A robot's large lid is 1.9 mm aluminium sheet, too limp to be pushed open at one point. This part lies under its right side, takes a gas strut and spreads its force.

Datum: the lid's outer face. v runs down the lid from its ridge; x is outward from the centreline.

- Lid: holes of 4.5 at x 400, v 128, 350 and 572. Its edge lies at x 430 by the ridge.
- Strut: 150 N, on an M8 pin that runs across the robot at v 100, 30 below the datum. The strut's middle is at x 418, and it needs about 30 of free space on its inner side for the pin's post.
- The strut swings as the lid opens by 70°.
- Rain and salt air; the lid is lifted by hand, so weight counts.
- 40 a year.

An angle does this with one fold. The flange lies flat under the lid and takes three M4 screws; the web hangs down and takes the strut's pin. It is aluminium 5052, 3.04 thick, laser cut, folded and powder coated.

The web's outer face is at x 388, which leaves the 30 mm for the post. That offset twists the web: 150 N × 30 mm = 4.5 N·m. Spread over 60 mm of web, it gives about 49 MPa, well within the alloy. In the lid's own 1.9 mm sheet it would be two and a half times as much.

The web reaches 45 below the lid's face round the pin, 15 past the hole's centre. From v 160 it tapers to 22 at the far end, since the strut's force fades that way and the lid should be light.

At 552 long the part stiffens most of the lid's side. The flange is 27 wide, with room for lock nuts beside the fold.

CAD program (OpenSCAD, mm):

```openscad
// Right lid stiffener. y is the brief's v, and z = 0 is the lid's outer face, with z upward; the robot's right is -x, so the brief's x is negative here.

$fn = 96;

SKIN = 1.9;
STOUT = 3.04;
PLATE = 4.76;
TUBE = 38.1;
CLEAR = 4.5;  // M4
LID_SCREW_X = 400;
LID_SCREWS = [128, 350, 572];
HULL_X = 342;
HULL_OUT = HULL_X + PLATE;
RAIL_OUT = HULL_OUT + TUBE;
STRUT_DOWN = 100;
STRUT_DEEP = 30;

s = -1;

web = s * RAIL_OUT;
first = STRUT_DOWN - 50;
last = LID_SCREWS[len(LID_SCREWS) - 1] + 30;
edge = s * (LID_SCREW_X + 12);
bottom = -45;
radius = STOUT;  // inside the bend
eps = 1;

// Points of the bend at radius r, from angle a to angle b
function bend(r, a, b) = let (n = $fn / 4) [
    for (k = [0 : n]) let (t = a + (b - a) * k / n)
        [web + s * (radius + STOUT) - s * r * cos(t),
         -SKIN - radius - STOUT + r * sin(t)]
];

// Section of the folded sheet (x, z)
module section() {
    polygon(concat(
        [[edge, -SKIN]],
        bend(radius + STOUT, 90, 0),
        [[web, bottom - eps], [web + s * STOUT, bottom - eps]],
        bend(radius, 0, 90),
        [[edge, -SKIN - STOUT]]
    ));
}

// Outline seen from the side (y, z)
module outline() {
    polygon([
        [first, -SKIN + eps],
        [last, -SKIN + eps],
        [last, -22],
        [STRUT_DOWN + 60, bottom],
        [first, bottom]
    ]);
}

module folded() {
    intersection() {
        translate([0, last + eps, 0])
            rotate([90, 0, 0])
                linear_extrude(last - first + 2 * eps)
                    section();
        translate([min(edge, web) - eps, 0, 0])
            rotate([90, 0, 90])
                linear_extrude(abs(edge - web) + 2 * eps)
                    outline();
    }
}

difference() {
    folded();

    for (v = LID_SCREWS)
        translate([s * LID_SCREW_X, v, -SKIN - STOUT - eps])
            cylinder(d = CLEAR, h = STOUT + 2 * eps);

    translate([web + s * STOUT / 2, STRUT_DOWN, -STRUT_DEEP])
        rotate([0, 90, 0])
            cylinder(d = 8.4, h = STOUT + 2 * eps, center = true);
}
```
